A toy robot's head is closed from a front and a back shell round the leads to its face lamps, and the back one, 100,000 a year, also forms the rear half of the neck that turns in the torso. Heights count from the seam under the head and depths from the neck axis: the torso has a shelf from −16.6 to −15 mm with an 8.25 mm hole, an 8 × 1.5 mm O-ring goes under it, and a stop rib stands behind the neck from 5.95 mm outward, with radial flanks that are 3.6 mm apart at 7.4 mm, to allow ±45° against 0.45 N m. The torso's collar, slipped on over the neck's flange, steadies the neck's top in a 15.2 mm hole from −1.6 to −0.15 mm. The front shell's inner wall ends 14 mm forward, with 2.6 mm holes 17 and 28 mm up for screws that enter the face parts from behind; two 0.9 mm leads in a 6 × 4 mm grommet pass up the neck.

Splitting the neck on its axis lets the leads be laid in, plug and all, before the head closes. Higher up, the parting steps forward to 11.3 mm ahead of the axis, near the front shell's wall.

This half carries the rear half of an 8 mm spigot and of its flange under the torso's shelf, which squeezes the O-ring by 22%. A notch in the flange runs past the rib. At its ends 0.45 N m makes 67 N at 6.7 mm, on 1.45 × 2.3 mm, or 20 MPa. ABS bears that, and it moulds well as a shell with 1.6 mm walls.

The back of the head is scooped out under an overhanging crown. In a full round head the screws would lie at the bottom of wells some 30 mm deep. Here they are 5 and 7 mm deep, in 7.4 mm bosses that press on the front shell's wall.

The neck's bore is 4.8 mm, with a groove that keeps the grommet in place.

The model, in build123d:

```python
"""Head back."""

import math
from collections import namedtuple
from functools import cache
from build123d import *

NECK_Z = 87  # over the waist
RANGE = dict(neck=(-45, 45), waist=(-20, 20), hip=(-32, 32), knee=(0, 32), swing=(-45, 170), lift=(0, 85), twist=(-90, 90), elbow=(0, 110), wrist=(-90, 90))
DRAFT = 0.7
SLOPE, STEEP = math.tan(math.radians(DRAFT)), math.tan(math.radians(1.1))  # long bosses take more draft
Screw = namedtuple("Screw", "d pilot clear well boss tube play", defaults=(0.2,))  # play: of a boss in its socket
BIG = Screw(2.3, 1.8, 2.6, 4.8, 4.6, 7.4)
FLOOR, SOCKET = 1.6, 0.8  # under a screw's head; how far a boss enters its mate
Pivot = namedtuple("Pivot", "d cord flange lug rib", defaults=(0, 0, 0))
NECK_PIVOT = Pivot(8, 1.5, 5.7, 7.4, 3.6)
SQUEEZED, FLANGE = 0.78, 2.5  # share of the cord that is left; a flange's thickness
X, Y, Z = Vector(1, 0, 0), Vector(0, 1, 0), Vector(0, 0, 1)


def level(axis, w):
    """The sketch plane across an axis, at w along it."""
    return Plane(axis * w, x_dir=Y if axis == X else X, z_dir=-Y if axis == Y else axis)


def spot(axis, place, w):
    return level(axis, w).from_local_coords(place[:2])


def outline(points, grow=0):
    """A closed wire through corners (u, v) or (u, v, radius), moved outward by grow."""
    corners = [Vector(p[:2]) for p in points]
    way = math.copysign(1, sum(a.cross(b).Z for a, b in zip(corners, corners[1:] + corners[:1])))
    turns = []
    for k, (p, corner) in enumerate(zip(points, corners)):
        come, go = (corner - corners[k - 1]).normalized(), (corners[(k + 1) % len(points)] - corner).normalized()
        corner += (come + go).cross(Z) * (way * grow / (1 + come.dot(go)))
        radius = max(p[2] + grow * math.copysign(1, way * come.cross(go).Z), 0.1) if len(p) > 2 else 0
        half = math.acos(come.dot(go)) / 2
        reach = radius * math.tan(half)
        turns.append((corner - come * reach, corner + (go - come).normalized() * (radius / math.cos(half) - radius), corner + go * reach))
    edges = []
    for turn, following in zip(turns, turns[1:] + turns[:1]):
        if turn[0] != turn[2]:
            edges.append(Edge.make_three_point_arc(*turn))
        if (following[0] - turn[2]).length > 1e-4:
            edges.append(Edge.make_line(turn[2], following[0]))
    return Wire(edges)


def oblong(u0, u1, v0, v1, radius=0):
    return [(u, v, radius) if radius else (u, v) for u, v in ((u0, v0), (u1, v0), (u1, v1), (u0, v1))]


def prism(axis, points, tip, root, grow=0, slope=SLOPE):
    """An outline at tip, which widens by its draft toward root."""
    return Solid.make_loft([level(axis, tip) * outline(points, grow), level(axis, root) * outline(points, grow + slope * abs(root - tip))], ruled=True)


def lathe(axis, place, profile):
    """A revolved feature from (radius, w) corners; the first and the last are joined to the axis."""
    out = level(axis, 0).x_dir.rotate(Axis((0, 0, 0), axis), 37)
    corners = [(0, profile[0][1]), *profile, (0, profile[-1][1])]
    return Solid.revolve(Face(Wire.make_polygon([spot(axis, place, w) + out * r for r, w in corners])), 360, Axis(spot(axis, place, 0), axis))


def pin(axis, place, d, tip, root, slope=SLOPE):
    """A round post or hole, d across at its tip, with draft toward its root."""
    return lathe(axis, place, [(d / 2, tip), (d / 2 + slope * abs(root - tip), root)])


def rod(axis, place, d, start, end):
    return lathe(axis, place, [(d / 2, start), (d / 2, end)])


def well(axis, place, screw, joint, root):
    """Socket, clearance hole and head recess of a screw's boss. Here the boss ends at the joint, so that no socket is cut."""
    way, socket = math.copysign(1, root - joint), (screw.boss + screw.play) / 2
    return lathe(axis, place, [(socket + 0.15, joint - way * (SOCKET + 0.2)), (socket, joint - way * 0.4), (socket, joint), (screw.clear / 2, joint),
                               (screw.clear / 2, joint + way * FLOOR), (screw.well / 2, joint + way * FLOOR), (screw.well / 2 + STEEP * abs(root - joint), root)])


def sector(radius, start, end):
    """Corners of a fan between two angles, to cut a flange's notch."""
    return [(0, 0), *((radius * math.cos(a), radius * math.sin(a)) for a in (math.radians(start + (end - start) * k / 4) for k in range(5)))]


def fan(axis, pivot, toward, travel, start, end):
    """The room that a stop rib sweeps."""
    half = math.degrees(math.atan(pivot.rib / 2 / pivot.lug))
    return prism(axis, sector(60, toward + travel[0] - half, toward + travel[1] + half), start, end, slope=0)


def flange(axis, pivot, seat, way, notches=()):
    """A spigot's flange beyond the seat's face. A notch (direction, travel) runs past a stop rib."""
    near = seat + way * SQUEEZED * pivot.cord
    far = near + way * FLANGE
    disc = lambda r: lathe(axis, (0, 0), [(pivot.d / 2 - 1, near - way * 0.06), (r, near + way * 0.06), (r, far - way * 0.15), (pivot.d / 2 - 1, far)])
    if not notches:
        return disc(pivot.flange)
    hub = rod(axis, (0, 0), 2 * pivot.flange, near - way * 2, far + way * 2)
    return disc(pivot.lug).cut(*(fan(axis, pivot, *notch, near - way, far + way) - hub for notch in notches))


HEAD = [(1, 7.3, -8.3, 7.3, -1, 2), (3.4, 9.8, -17.5, 9.8, -1.7, 2.3), (6, 12.6, -24.3, 12.8, -6, 2.7), (12, 16.2, -26.8, 14.5, -12, 2.5), (22, 19.4, -27.1, 18, -12.2, 2.5),
        (36, 21.3, -27, 25, -12.2, 2.6), (42, 21.3, -26.7, 24.6, -12.2, 2.6), (47.5, 18.9, -24.3, 18, -12.2, 2.5), (51.5, 12, -19.4, 6.5, -12.2, 2.2), (53.5, 3, -14.3, -7.5, -12.2, 2)]


def oval(u0, u1, height, n0, n1, crown):
    """Control points of half an oval section. Fullness 2 is an ellipse, 6 nearly square. It leans in from the parting, for draft."""
    points = []
    for k in range(17):
        turn, (end, n) = k * math.pi / 16, (u0, n0) if k < 8 else (u1, n1)
        out, up = round(abs(math.cos(turn)), 9) ** (2 / n), height * round(math.sin(turn), 9) ** (2 / n)
        points.append((crown + (end - crown - math.copysign(2 * SLOPE * up, end - crown)) * out, up))
    return points


def even(rows, step=2.5):
    """Rows at even steps, on curves that pass through the given ones and never overshoot them."""
    gaps = [math.hypot(b[0] - a[0], max(abs(v - u) for u, v in zip(a[1:4], b[1:4]))) for a, b in zip(rows, rows[1:])]
    rates = [[(v - u) / h for u, v in zip(a, b)] for a, b, h in zip(rows, rows[1:], gaps)]
    slopes = [rates[0], *([2 * p * q / (p + q) if p * q > 0 else 0 for p, q in zip(a, b)] for a, b in zip(rates, rates[1:])), rates[-1]]
    out, count = [], min(max(round(sum(gaps) / step), 14), 36)
    for i in range(count):
        s, k = i * sum(gaps) / (count - 1), 0
        while k < len(gaps) - 1 and s > gaps[k]:
            s, k = s - gaps[k], k + 1
        t, h = s / gaps[k], gaps[k]
        out.append([(1 + 2 * t) * (1 - t) ** 2 * a + t * (1 - t) ** 2 * h * p + t * t * (3 - 2 * t) * b + t * t * (t - 1) * h * q
                    for a, b, p, q in zip(rows[k], rows[k + 1], slopes[k], slopes[k + 1])])
    return out


def inset(net, depth, pull):
    """A net of control points, moved inward along its normals. Its edges stay in the parting, and its end rows stay level."""
    moved = []
    for i, row in enumerate(net):
        below, above, line = net[max(i - 1, 0)], net[min(i + 1, len(net) - 1)], []
        for j, p in enumerate(row):
            along = (row[min(j + 1, len(row) - 1)] - p) + (p - row[max(j - 1, 0)]) if 0 < j < len(row) - 1 else pull * (1 if j == 0 else -1)
            normal = along.cross(above[j] - below[j]).normalized()
            if normal.dot(p - (row[0] + row[-1]) / 2) < 0:
                normal = -normal
            if j in (0, len(row) - 1):
                normal = (normal - pull * normal.dot(pull)).normalized()
            line.append(p - normal * depth)
        level = sum(p.Z for p in line) / len(line)
        moved.append([Vector(p.X, p.Y, level) for p in line] if i in (0, len(net) - 1) else line)
    return moved


def curve(points):
    inner = len(points) - 3
    return Edge.make_bspline(points, [0] * 3 + [k / inner for k in range(inner + 1)] + [1] * 3, 3)


def whole_form(rows, front, back, depth=0, step=2.5):
    """A smooth body whose front and back meet at its widest line. front and back give a row's control points as (x, y)."""
    nets = [[[Vector(x, y, row[0]) for x, y in section(*row[1:])] for row in even(rows, step)] for section in (front, back)]
    if depth:
        nets = [inset(net, depth, Y * way) for net, way in zip(nets, (-1, 1))]
        for k in (0, -1):
            nets[1][k] = [Vector(p.X, p.Y, nets[0][k][0].Z) for p in nets[1][k]]
    return Solid.make_loft([Wire([curve(a), curve([a[-1], *b[-2:0:-1], a[0]])]) for a, b in zip(*nets)])


def face(w, front, back, widest, n):
    return [(x, widest - y) for x, y in oval(-w, w, widest - front, n, n, 0)]


def nape(w, front, back, widest, n):
    return [(x, widest + y) for x, y in oval(-w, w, back - widest, 2.2, 2.2, 0)]


@cache
def head_form(depth=0):
    return whole_form(HEAD, face, nape, depth)


NECK_SEAT = 70.4
SHELF = 1.6
COLLAR_HOLE = 2 * NECK_PIVOT.lug + 0.4  # the neck's flange passes through
SCOOP = [(40, 41.4), (-2.5, 40.8, 7), (-8.8, 10.8, 4), (3, 9, 10), (17, 4.8), (40, 3.8)]
HEAD_PARTING = [(-40, -30), (0, -30), (0, 2.5), (-11.3, 10.5), (-11.3, 60), (-40, 60)]
FACE_FLOOR = (-15.5, -14)
HEAD_SCREWS = [(0, 17), (0, 28)]
GROMMET, GROMMET_Z = (6, 2, 4), -13  # outside, inside, length


def scoop(depth=0):
    return prism(X, SCOOP, 0, 30, depth, 0).fuse(prism(X, SCOOP, 0, -30, depth, 0))


def neck_bore():
    """The way of the face's leads, with a groove for their grommet."""
    r, top = GROMMET[0] / 2, GROMMET_Z + GROMMET[2]
    return lathe(Z, (0, 0), [(2.4, -25), (2.4, GROMMET_Z - 0.1), (r, GROMMET_Z), (r, top), (2.4, top + 0.1), (2.4, -8), (4.6, -5.8), (5.3, -3.5), (5.3, 4.5)])


@cache
def head_shell():
    seat, r = NECK_SEAT - NECK_Z, NECK_PIVOT.d / 2
    with BuildPart() as part:
        add(head_form())
        # The neck's shoulder stands on the shelf, over the O-ring; the collar steadies its top
        neck = [(r, seat - NECK_PIVOT.cord), (r, seat + SHELF + 0.06), (6.2, seat + SHELF + 0.12), (6.2, -13.6), (5.3, -12.6), (5.3, -8.6), (COLLAR_HOLE / 2 - 0.15, -4)]
        add(lathe(Z, (0, 0), [*neck, (COLLAR_HOLE / 2 - 0.15, 0.03), (9, 0.08), (8.6, 1.3), (8.9, 3.3)]))
        add(flange(Z, NECK_PIVOT, seat, -1, [(90, RANGE["neck"])]))
        add(scoop(), mode=Mode.SUBTRACT)
        room = head_form(1.6).cut(scoop(1.6), prism(Y, oblong(-40, 40, -9, 70), FACE_FLOOR[1], -50, slope=0))
        add([room, neck_bore()], mode=Mode.SUBTRACT)
    return part.part


with BuildPart() as part:
    add(head_shell())
    add(prism(X, HEAD_PARTING, -40, 40, slope=0), mode=Mode.SUBTRACT)
    add([pin(Y, place, BIG.tube, FACE_FLOOR[1], 0) - scoop(0.8) for place in HEAD_SCREWS])
    add([well(Y, place, BIG, FACE_FLOOR[1], -3) for place in HEAD_SCREWS], mode=Mode.SUBTRACT)

result = part.part
```
